- A small motor is tied under a carbon rod with thread. This part fills the space between them, so that the thread clamps the motor without tilting it.
- Datum: the motor's axis, at the rear face of the frame that holds the motor's front end; distances run aft.
- Motor: 6.0 mm can, lying level, ending at 12.2 mm.
- Rod: 1.5 mm. Its axis is 2.98 mm to the left of the motor's (seen from behind) and 3.54 mm above it at the datum, and rises 0.203 mm for each millimetre aft.
- Thread: 17 turns side by side, 8.5 mm in all, centred at 4.7 mm.
- Loads: the thread's clamping; motor mass 1.7 g and torque 1 mN·m.
- The can gives off about 0.7 W.
- It goes in from behind once motor and rod are in place.
- 20 a year.

Rod and can are not parallel, so the part is a wedge. Between the two round surfaces it is about 0.9 mm thick at the front and 2.6 mm at the rear. Pushed forward from behind, it tightens on both, by about 0.17 mm for each millimetre. It has only 0.3 mm to go before it meets the frame, which takes up just 0.05 mm; a powder print may well be 0.1 mm too thin, and the rod's groove adds 0.025 mm of play. If it meets the frame before it is snug, up to 1 mm is therefore filed off its front, which lets it take up about 0.2 mm.

It is 10 mm long, from 0.3 to 10.3 mm, so all 8.5 mm of thread has support beneath it. The thread ends at 8.95 mm; with 1 mm filed off its front and pushed up to the frame, the wedge still reaches 9.0 mm.

The underside is hollowed to the 6 mm can. The top has a groove for the rod, 1.55 mm in diameter, which follows the slope and keeps the wedge from slipping sideways. Its lips thin to 0.2 mm at their edges, finer than powder printing holds, and may come out rounded; the glue on the rod then helps to keep the wedge in place. The body narrows from about 3.2 mm at the can to 1.8 mm at the rod, so that the thread can pass from one to the other.

Two hollows at an angle to each other would take several set-ups on a mill. Nylon powder printing forms them in one go and needs no tool.

The part in CadQuery (millimetres):

```python
"""Motor saddle. The origin lies on the rod's axis at the middle of the thread, 4.7 mm aft of the brief's datum; x runs aft, y toward the motor's side, z up."""

from math import cos, radians, sin, tan
import cadquery as cq

MODULE = 0.3
MOTOR_TEETH, IDLER_TEETH, PINION_TEETH, CRANK_TEETH = 9, 33, 10, 60
CRANK_Z = 20.3
IDLER_SWING, MOTOR_SWING = 14, 4  # the motor's place follows from its gears: their lines of centres, in degrees from plumb toward +y
FRAME_X = 2.8
PLATE_T = 1.2
GLUE_GAP = 0.05
BOOM_D, BOOM_X, BOOM_Z, BOOM_RISE = 1.5, 4, 6.8, 11.5
SPLICE_AT = 18.5
MOTOR_LASHING_X = 11.5
CORELESS_MOTOR_D = 6  # can diameter
CORELESS_MOTOR_L = 15  # can length, without the front bearing's nose
SADDLE_FROM, SADDLE_TO = 7.1, 17.1  # a wedge between can and rod, pushed forward until snug and glued to the rod; the thread presses can and rod onto it; the rear runs on past the thread, so that up to 1 mm can be filed off the front
SADDLE_FOOT_W, SADDLE_FOOT_R, SADDLE_TOP_W, SADDLE_TOP_DROP = 3.4, 2.2, 1.8, 0.3


def polar(r, angle):
    return cq.Vector(r * cos(radians(angle)), r * sin(radians(angle)), 0)


IDLER_AT = polar(MODULE * (CRANK_TEETH + PINION_TEETH) / 2, IDLER_SWING - 90)
MOTOR_AT = IDLER_AT + polar(MODULE * (IDLER_TEETH + MOTOR_TEETH) / 2, MOTOR_SWING - 90)
MOTOR_X = FRAME_X + PLATE_T
BOOM_WAY = cq.Vector(cos(radians(BOOM_RISE)), 0, sin(radians(BOOM_RISE)))
X = cq.Vector(1, 0, 0)


def nose(x, at):
    """The point at station x; at is (y, height) from the last gear's axis, which lies at y = 0 and height CRANK_Z."""
    return cq.Vector(x, at.x, CRANK_Z + at.y)


def on_boom(x, y=0):
    return cq.Vector(x, y, BOOM_Z + (x - BOOM_X) * tan(radians(BOOM_RISE)))


def along_boom(s):
    return on_boom(BOOM_X) + BOOM_WAY * s


NOSE_ROD = along_boom(0), along_boom(SPLICE_AT), BOOM_D
MOTOR_CAN = nose(MOTOR_X, MOTOR_AT), nose(MOTOR_X + CORELESS_MOTOR_L, MOTOR_AT), CORELESS_MOTOR_D


def bar_along(a, b, d):
    """A round bar, or a hole, from a to b."""
    return cq.Solid.makeCylinder(d / 2, (b - a).Length, a, b - a)


middle = on_boom(MOTOR_LASHING_X)
sections = []
for x in (SADDLE_FROM, SADDLE_TO):
    can, rod = nose(x, MOTOR_AT) - middle, on_boom(x) - middle
    top = (rod - can).Length - SADDLE_TOP_DROP
    sections.append(
        cq.Workplane(cq.Plane(origin=can, xDir=rod - can, normal=X))
        .polyline([(SADDLE_FOOT_R, -SADDLE_FOOT_W / 2), (top, -SADDLE_TOP_W / 2), (top, SADDLE_TOP_W / 2), (SADDLE_FOOT_R, SADDLE_FOOT_W / 2)])
        .close()
        .val()
    )

saddle = cq.Workplane(obj=cq.Solid.makeLoft(sections, True))
for a, b, d in (MOTOR_CAN, (*NOSE_ROD[:2], BOOM_D + GLUE_GAP)):
    saddle = saddle.cut(cq.Workplane(obj=bar_along(a - middle, b - middle, d)))

result = saddle
```
